A drone's motor controller hangs under the frame plate and must survive immersion. This part holds the board, takes its heat and contains the potting compound. Datum: the board's centre; depths are measured down from the plate.

- Board: 46 x 54 x 2.4 mm, 3 mm corners, top face at depth 10; four 3.2 mm holes on a 30.5 mm square. M3 countersunk screws come up from below.
- Hot switches: in rows along y at x = ±14 on the board's underside, up to about 40 W in all, in flight.
- Capacitor: 10 mm across, 25 long, lying along x, centred at (-2, -33), depth 9.
- Two 4.2 mm battery leads leave toward +y at x = ±4.25, depth 7.9, in grommets for 6 mm holes. Compound must cover them by 2 mm.
- Twelve 2 mm motor leads pass out under the plate, down to depth 2.1.
- Straps slide past at depth 16.8. Posts 5 mm across stand at (±20.5, ±39.5).
- 300 a year.

Heat and potting both want a closed metal pan, so I mill it from 6061. A folded sheet tray would leak compound at its corners. The rim is whole and stands at depth 3. The compound can fill to 0.3 mm below it, 2.5 mm over the battery leads, and the motor leads still pass above. The battery leads go through 6 mm holes in the rear wall.

Four 6 mm bosses hold the board 1.9 mm off the floor. That leaves room for the switches and a soft thermal pad. Floor and walls are 1.5 mm, with 0.5 mm of play round the board.

The capacitor lies in a narrower bay at the front, 34 mm wide outside, which passes the posts with 1 mm to spare. The screws are countersunk into floor and bosses, so the underside is smooth for the straps, 1 mm away.

The model, in CadQuery:

```python
"""Controller tray. Its rim is whole, so that it fills to the top; the battery leads leave through grommets.
z = 0 is the tray's underside, 15.8 below the plate's underside, and z points up.
FRAME_TOP, FRAME_UNDER, ESC_TOP, TRAY_Z, LEAD_Z and the capacitor's z are heights over the ground; depth 0 is at 77."""

import cadquery as cq

M3_CLEAR = 3.2
SIDES = (-1, 1)
CORNERS = [(-1, -1), (1, -1), (1, 1), (-1, 1)]  # front left, front right, rear right, rear left
FRAME_TOP = 82
FRAME_T = 5
FRAME_UNDER = FRAME_TOP - FRAME_T
STACK = 30.5  # standard board pattern
STACK_HOLES = [(STACK / 2 * i, STACK / 2 * j) for i, j in CORNERS]
LEAD_D = 4.2
ESC_W = 46
ESC_L = 54
ESC_R = 3
ESC_T = 2.4
SPACER_L = 10
ESC_TOP = FRAME_UNDER - SPACER_L
SUPPLY_PADS = [(4.25 * i, 20) for i in SIDES]
TRAY_Z, TRAY_H, TRAY_WALL, TRAY_GAP, TRAY_BOSS_D = 61.2, 12.8, 1.5, 0.5, 6
TRAY_BOSS_H = ESC_TOP - ESC_T - TRAY_Z
M3_SINK = 6.72
LEAD_Z = ESC_TOP + LEAD_D / 2
LEAD_GROMMET_D = 6
CAPACITOR_D = 10
BAY_W = 31
CAPACITOR_AT = (-2, -(ESC_L + CAPACITOR_D) / 2 - 2 * TRAY_GAP, TRAY_Z + TRAY_WALL + 0.3 + CAPACITOR_D / 2)


def rounded(corners):
    """A polygon through (x, y, corner radius)."""
    points = [c[:2] for c in corners]
    sketch = cq.Sketch().polygon(points + points[:1])
    for x, y, radius in corners:
        if radius:
            sketch = sketch.vertices(cq.selectors.NearestToPointSelector((x, y, 0))).fillet(radius).reset()
    return sketch


def both_sides(half):
    """The corners of a right half, followed by their mirror images."""
    return half + [(-x, y, r) for x, y, r in reversed(half)]


def tray_plan(grow=0):
    """The room round the board and the capacitor, or the outline so far outside it."""
    x, y, bay, front = ESC_W / 2 + TRAY_GAP + grow, ESC_L / 2 + TRAY_GAP + grow, BAY_W / 2 + grow, CAPACITOR_AT[1] - CAPACITOR_D / 2 - TRAY_GAP - grow
    return rounded(both_sides([(bay, front, 2.5 + grow), (bay, -y, 4 - grow), (x, -y, ESC_R + TRAY_GAP + grow), (x, y, ESC_R + TRAY_GAP + grow)]))


room = cq.Workplane("XY").workplane(offset=TRAY_WALL).placeSketch(tray_plan()).extrude(TRAY_H)
bosses = cq.Workplane("XY").pushPoints(STACK_HOLES).circle(TRAY_BOSS_D / 2).extrude(TRAY_BOSS_H)
grommets = (
    cq.Workplane("XZ", origin=(0, ESC_L / 2 + TRAY_GAP, 0))
    .pushPoints([(x, LEAD_Z - TRAY_Z) for x, _ in SUPPLY_PADS])
    .circle(LEAD_GROMMET_D / 2)
    .extrude(-TRAY_WALL)
)

tray = (
    cq.Workplane("XY")
    .placeSketch(tray_plan(TRAY_WALL))
    .extrude(TRAY_H)
    .cut(room)
    .union(bosses)
    .faces("<Z")
    .workplane(origin=(0, 0, 0))
    .pushPoints(STACK_HOLES)
    .cskHole(M3_CLEAR, M3_SINK, 90)
    .cut(grommets)
)

result = tray
```
